The front of a laboratory instrument's base needs a cover that holds its emergency stop and power button; 150 are made a year, and it is wiped with 70% ethanol and pushed with up to 40 N at the stop. Take x from the middle, y back from the head's axis and z from the bench: the outside continues side covers at x ±125, whose front edges stand at y -63, and runs round a front at y -106 with 30 mm corners. A steel floor plate with its underside at z 17 and front edge at y -102 has M4 threads at x 0 and ±48, y -94, a trim above has a downward groove 3 mm deep from z 54 for a 2 mm edge, the 22 mm stop and 19 mm power switches sit at x 75 and -75, z 39, and feet with 12 mm necks stand at x ±100, y -65.

At 150 a year, a cover with two rounded corners and a floor doesn't pay for a mould, so it is printed in PA12 and painted. Ethanol on the paint is to be tested.

The front wall is 3.5 mm thick, which leaves 0.5 mm to the floor plate and gives the switches' ring nuts a firm panel. Above z 53 it thins to 2 mm and ends at z 56.6, inside the trim's groove with 0.4 mm to spare. The top edge is then held without screws and its joint is hidden.

A 2 mm floor lies under the steel plate and takes three M4 screws in 4.5 mm holes, so no fastener shows at the front. The cover ends 0.4 mm in front of the side covers.

The switch holes are 22.3 and 19.3 mm. Two openings 16 mm wide, with rounded corners, let the feet's necks pass, so that they tighten against the steel plate. They are open at the rear edge.

CAD program (OpenSCAD, mm):

```openscad
// Apron. Front cover of the base.

$fn = 96;

HALF_W = 125;
FRONT_Y = -106;
BOTTOM_Z = 15;
SHEET = 2;
WALL = 3;
BASE_R = 30;
BASE_SEAM_Z = 54;
SIDE_FRONT_Y = -63;
GROOVE = 3;  // the trim's groove takes the edges of the covers
PLAY = 0.4;
FOOT_X = 100;
FOOT_Y = -65;
STOP_X = 75;
POWER_X = -75;
SWITCH_Z = 39;
FLOOR_Z = BOTTOM_Z + SHEET;
EDGE_Z = BASE_SEAM_Z + GROOVE - PLAY;
BACK_Y = SIDE_FRONT_Y - PLAY;
SCREW_CLEARANCE = 4.5;  // M4
eps = 0.01;

module rounded(w, h, r) {
    offset(r) square([w - 2 * r, h - 2 * r], center = true);
}

// Plan of the base, with round front corners and a straight back.
module base_plan(inset, back) {
    w = HALF_W - inset;
    y = FRONT_Y + BASE_R;
    hull() {
        for (s = [-1, 1])
            translate([s * (HALF_W - BASE_R), y]) circle(BASE_R - inset);
        translate([-w, y]) square([2 * w, back - y]);
    }
}

// Extrudes a plan between two heights.
module pad(start, end) {
    translate([0, 0, start]) linear_extrude(end - start) children();
}

module front_hole(x, d) {
    translate([x, FRONT_Y - eps, SWITCH_Z])
        rotate([-90, 0, 0]) cylinder(d = d, h = 5 + eps);
}

difference() {
    pad(BOTTOM_Z, EDGE_Z) base_plan(0, 0);
    pad(FLOOR_Z, EDGE_Z + 1) base_plan(WALL + 0.5, 1);
    pad(BASE_SEAM_Z - 1, EDGE_Z + 1) base_plan(SHEET, 1);

    // feet
    for (s = [-1, 1])
        translate([s * FOOT_X, FOOT_Y, 0])
            pad(0, FLOOR_Z + eps) rounded(16, 16, 6);

    // all that lies behind the seam with the side covers
    translate([-HALF_W - 1, BACK_Y, 0])
        cube([2 * HALF_W + 2, 1 - BACK_Y, EDGE_Z + 1]);

    front_hole(STOP_X, 22.3);  // 22 mm panel switch
    front_hole(POWER_X, 19.3);

    // apron screws
    for (x = [-48, 0, 48])
        translate([x, FRONT_Y + 12, BOTTOM_Z - eps])
            cylinder(d = SCREW_CLEARANCE, h = SHEET + 2 * eps);
}
```
